Task: the piece that carries a valve spindle's closing force to the rubber behind its diaphragm, and lifts the diaphragm's stud again. Heights are from the plane under the diaphragm's rim, valve shut.

- Rubber: its upper face is dished like the diaphragm and should be held 3.4 mm above the diaphragm's wetted side, out to radius 22. Shut, that side lies on the crest of the valve's weir: 5.5 mm deep in the middle, with an arc of 26.75 mm radius that turns at radius 12.6 into one of 20 mm, level at radius 22. A 13 mm hood stands in the middle, up to 13 mm when free; it should be squeezed by 0.3 mm, like the rest of the rubber.
- Stud: 6 mm shank. Its M5 nut rests at 15.7 mm, in a socket in the spindle's foot where it is free to rise, and must be lifted from below.
- Spindle: foot at 15.7; head 16 mm across and 2.5 thick; above it two flats, 10 mm apart and 3 high. The two must not turn on each other, and come apart sideways.
- Guide: 25 mm bore with eight slots, two of them along the weir, 5.1 mm wide at the top and 4.8 mm at the bottom, out to radius 22, closed at 21 mm.
- Above is a 23 mm well, closed at 29 mm.
- 1,050 N down, 90 N up, 8 mm stroke, 60 °C; 6,000 a year.

Stiffness at temperature decides the material: glass-filled PPS, injection moulded, with a slide for the side slot.

A pad of 12 mm radius runs in the guide's bore. From it eight fingers, 4.2 mm wide at the underside and 4 mm at the top, reach out to 21.5 mm, so the rubber is pressed almost to its clamped rim. The fingers also stop the piece from turning. Their tops are at 10 mm, so after 8 mm of lift they are still 3 mm below the slots' closed ends. The underside is domed parallel to the diaphragm, with a well for the rubber hood.

The 21 mm hub has a T-slot open to one side. It takes the spindle's head, and its 10.2 mm mouth keys on the flats. The slot's floor also lifts the stud's nut. It is 3 mm thick; 1,050 N round the well's 14.7 mm edge shears it at 7.6 MPa. Claws 2.2 mm thick carry the lift.

The model, in build123d:

```python
"""Compressor. A domed pad with eight fingers, two of them along the weir; it hangs on the spindle's head."""

from math import atan, cos, sin
from build123d import *

DRAFT, BORE_DRAFT = 1, 0.5
PLAY = 0.1  # a side: the play of slip fits
SEAT_Z, RIM_D = 40, 55
DISH_R, DISH_H, DISH_BLEND = 22, 5.5, 20
WEB_T = 0.7
BOSS_D = 11
BOSS_H = 10
CUSHION_T = 3
HOOD_WALL = 1
PAD_SQUEEZE = 0.3
STUD_D = 6
FINGERS, FINGER_W, FINGER_TOP, PAD_R, HUB_D, HUB_T, CLAW_T = 8, 4.5, 10, 12, 21, 3, 2.2
POST_BORE = 12
RIBS = 18
RIB_T = 1.8
SPINDLE_D = POST_BORE - 0.08
HEAD_D, HEAD_T, SPINDLE_AF, SPINDLE_FLATS = 16, 2.5, 10, 3
STUD_Z = SEAT_Z + BOSS_H
SHANK_L = CUSHION_T - PAD_SQUEEZE + HUB_T
SPINDLE_Z = STUD_Z + SHANK_L
PAD_H = WEB_T + CUSHION_T - PAD_SQUEEZE
ON_BASE = (Align.CENTER, Align.CENTER, Align.MIN)


def down_from(z):
    return Plane((0, 0, z), (1, 0, 0), (0, 0, -1))


def outline(*points):
    """A closed figure in the XZ plane; a third number rounds that corner."""
    with BuildSketch(Plane.XZ) as sketch:
        Polygon(*[point[:2] for point in points], align=None)
        for x, z, radius in (point for point in points if len(point) == 3):
            fillet(sketch.vertices().sort_by_distance((x, z))[0], radius)
    return sketch.sketch


def dish(offset):
    """The weir's crest, raised by offset: its centre, turning point and rim, and the radii between them."""
    radius = (DISH_R**2 + DISH_H**2) / (2 * DISH_H) - DISH_BLEND - offset
    angle, low = 2 * atan(DISH_H / DISH_R), offset - DISH_H
    turn = (radius * sin(angle), low + radius * (1 - cos(angle)))
    return (0, low), turn, (DISH_R, offset), radius, DISH_BLEND + offset


def dished(offset, reach, level):
    """The half section between the raised crest and a level over or under it."""
    centre, turn, rim, radius, blend = dish(offset)
    with BuildSketch(Plane.XZ) as sketch:
        with BuildLine():
            RadiusArc(centre, turn, -radius)
            RadiusArc(turn, rim, blend)
            Polyline(rim, (reach, offset), (reach, level), (0, level), centre)
        make_face()
    return sketch.sketch


def ribs(z, inner, outer, height, count=RIBS, thick=RIB_T):
    """Radial ribs that stand on the level z, or hang from it."""
    with BuildPart() as star:
        with BuildSketch(Plane.XY.offset(z) if height > 0 else down_from(z)):
            with PolarLocations((inner + outer) / 2, count):
                Rectangle(outer - inner, thick)
        extrude(amount=abs(height), taper=DRAFT)
    return star.part


def t_slot(length):
    """Takes the spindle's head and flats from -X; z = 0 is its floor."""
    with BuildPart() as slot:
        Cylinder(HEAD_D / 2 + PLAY, HEAD_T + PLAY, align=ON_BASE)
        with BuildSketch(Plane.YZ):
            Rectangle(HEAD_D + 2 * PLAY, HEAD_T + PLAY, align=(Align.CENTER, Align.MIN))
        with BuildSketch(Plane.YZ.offset(SPINDLE_D / 2 + 2 * PLAY)):
            Rectangle(SPINDLE_AF + 2 * PLAY, HEAD_T + SPINDLE_FLATS, align=(Align.CENTER, Align.MIN))
        extrude(amount=-length)
    return slot.part


floor = SPINDLE_Z - SEAT_Z
top = floor + HEAD_T + PLAY + CLAW_T
with BuildPart() as compressor:
    revolve(outline((0, -DISH_H), (PAD_R, -DISH_H), (PAD_R - 0.2, PAD_H + 1), (HUB_D / 2 + 0.25, PAD_H + 2), (HUB_D / 2, top), (0, top)))
    add(ribs(-DISH_H, BOSS_D / 2, DISH_R - 0.3, FINGER_TOP + DISH_H, FINGERS, FINGER_W))
    with BuildSketch(Plane.XY.offset(-DISH_H)):
        Circle(BOSS_D / 2 + HOOD_WALL + 1)
    extrude(amount=floor - HUB_T + DISH_H, taper=BORE_DRAFT, mode=Mode.SUBTRACT)
    Hole(STUD_D / 2 + 2 * PLAY)
    add(Pos(Z=floor) * t_slot(HUB_D), mode=Mode.SUBTRACT)
    revolve(dished(PAD_H, RIM_D / 2, -2 * DISH_H).rotate(Axis.Z, 180 / FINGERS), mode=Mode.SUBTRACT)

result = compressor.part
```
